Spilled reagent must not run down beside a heated block into the electrical modules under it. Design the seal, one per machine, 150 a year.

The block's upper part is 28 x 73 mm with 3.5 mm corners. It rises through the middle of a 31 x 76 mm opening in a flat deck, and cycles up to 95 °C. After your part is in place, a plastic frame is screwed down on the deck around the block. Its underside has a recess 41 x 85 mm and 2 mm deep, and above that a 29 x 74 mm window for the block. All are centred on the block.

Four screws with disc springs under their heads draw the block up from below against a rigid collar under the deck. They stand in the deck 13 mm to either side of the block's middle and 46 mm before and behind it. The springs are 8 mm across and so reach 0.5 mm into the ends of the recess; the frame has pockets for them. The seal must not carry that force or push the block aside.

Silicone stays elastic at 95 °C. The seal is a flat ring, so a laser cuts it from 2.5 mm sheet without a die.

The frame's recess is 2 mm deep, so screwing it down squeezes the rubber by a fifth. The frame then stands on the deck, which limits the squeeze whatever the screws' torque.

The hole is 27.6 x 72.6 mm, 0.4 mm smaller than the block each way. The ring is stretched on lightly and seals against the block's sides, while the collar alone sets the block's height.

Outside it measures 36 x 80 mm. It covers the deck by 2.5 mm along the opening's long sides and 2 mm at the ends. Toward the recess's walls 2.5 mm stay empty, and toward the screws' springs at the ends 2 mm. Squeezed from 2.5 to 2 mm, the 3.7 mm wide ends of the ring spread to about 4.6 mm, which leaves 0.9 mm to the springs. Rubber does not compress, it only moves; here it fills about three quarters of the recess and has room to bulge.

CAD program (build123d, mm):

```python
"""Block gasket. Seals the deck round the block, and bears none of the modules' clamping force; drawn at its free size.

The block's middle lies at x = -184, y = 116, and the deck's top at z = 90.
"""

from build123d import *

DECK_Z = 90
CYCLER_X = -184
CYCLER_Y = 116
BOSS = (28, 73)
GASKET = (36, 80)
GASKET_T = 2.5
GASKET_GRIP = 0.2


def middle(span):
    return (span[0] + span[1]) / 2


CUT = Mode.SUBTRACT


def level(z):
    return Plane.XY.offset(z)


def patch(us, vs, radius=0.0, mode=Mode.ADD):
    """A rectangle in the open sketch, from its two spans."""
    with Locations((middle(us), middle(vs))):
        if radius:
            RectangleRounded(abs(us[1] - us[0]), abs(vs[1] - vs[0]), radius, mode=mode)
        else:
            Rectangle(abs(us[1] - us[0]), abs(vs[1] - vs[0]), mode=mode)


def about(centre, size):
    return centre - size / 2, centre + size / 2


with BuildPart() as gasket:
    with BuildSketch(level(DECK_Z)):
        patch(about(CYCLER_X, GASKET[0]), about(CYCLER_Y, GASKET[1]), 5.5)
        patch(about(CYCLER_X, BOSS[0] - 2 * GASKET_GRIP), about(CYCLER_Y, BOSS[1] - 2 * GASKET_GRIP), 3.5 - GASKET_GRIP, CUT)
    extrude(amount=GASKET_T)

result = gasket.part
```
